In a walking toy's leg this short link guides the elbow of the connecting rod on an arc of 17.5 mm radius. Its fixed end turns on a 4.5 mm journal, 3.4 mm long between shoulders. Its moving end goes onto the rod's 3.26 mm stud, whose two lugs lie along the rod, measure 5.2 × 1.6 mm overall and leave 3.4 mm underneath; at work the rod stays 39 to 81° from the link's line. If a child holds the foot, the link carries 15 N along its length. It is fitted by hand, and 800,000 are needed a year.

The load runs straight from pivot to pivot, so a plain flat bar is enough. At 6.4 × 1.5 mm its blade sees 15/9.6 = 1.6 MPa.

The ends are thicker than the blade. Eyes 3 mm thick give the pivots length to keep the link upright, and leave 0.4 mm of end play between shoulders and under the lugs. The fixed end has a 4.7 mm hole, 0.2 mm free on the journal.

The elbow end has a 3.4 mm hole with a slot, 5.6 × 2 mm, along the link. The lugs pass only when link and rod lie in line, and at work they come no closer than 39° to that. The builder folds the two together, pushes, and turns them apart.

With no stud of its own the piece has no undercuts. It is injection moulded in ABS, parted on its middle plane.

The part in build123d (millimetres):

```python
"""Lower rocker."""

from build123d import *

PLAY = 0.2  # in the legs' pivots, on the diameter and along them
LOWER_ROCKER_L = 17.5
EYE_T = 3
EYE_D = 8.2
EYE_EDGE = 0.4
ELBOW_EYE_D = 7.6
BLADE_T = 1.5
LOWER_ROCKER_W = 6.4
STUD_D = 3.2
LUG_SPAN = 5.2
LUG_W = 1.6
KEY_PLAY = 0.4
PEG_JOURNAL_D = 4.5


def pin(d, z0, z1, lead=0.0):
    """A straight pin or hole from z0 to z1, with a lead-in chamfer at z1."""
    with BuildPart() as body:
        with Locations((0, 0, (z0 + z1) / 2)):
            Cylinder(d / 2, abs(z1 - z0))
        if lead:
            chamfer(body.edges().group_by(Axis.Z)[-1 if z1 > z0 else 0], lead)
    return body.part


def eye(d, z0=-EYE_T / 2):
    """The round pad at a link's pivot."""
    with BuildPart() as pad:
        add(pin(d, z0, EYE_T / 2))
        fillet(pad.edges().filter_by(GeomType.CIRCLE).filter_by(lambda e: abs(e.arc_center.Z) > BLADE_T / 2), EYE_EDGE)
    return pad.part


def keyhole():
    with BuildSketch() as hole:
        Circle((STUD_D + PLAY) / 2)
        SlotOverall(LUG_SPAN + KEY_PLAY, LUG_W + KEY_PLAY)
    return hole.sketch


def slab(sketch, z0, z1):
    with BuildPart() as body:
        with BuildSketch(Plane.XY.offset(z0)):
            add(sketch)
        extrude(amount=z1 - z0)
    return body.part


with BuildPart() as rocker:
    with BuildSketch():
        with Locations((LOWER_ROCKER_L / 2, 0)):
            Rectangle(LOWER_ROCKER_L, LOWER_ROCKER_W)
    extrude(amount=BLADE_T / 2, both=True)
    add(eye(EYE_D))
    Hole((PEG_JOURNAL_D + PLAY) / 2)
    with Locations((LOWER_ROCKER_L, 0)):
        add(eye(ELBOW_EYE_D))
        add(slab(keyhole(), -EYE_T, EYE_T), mode=Mode.SUBTRACT)

result = rocker.part
```
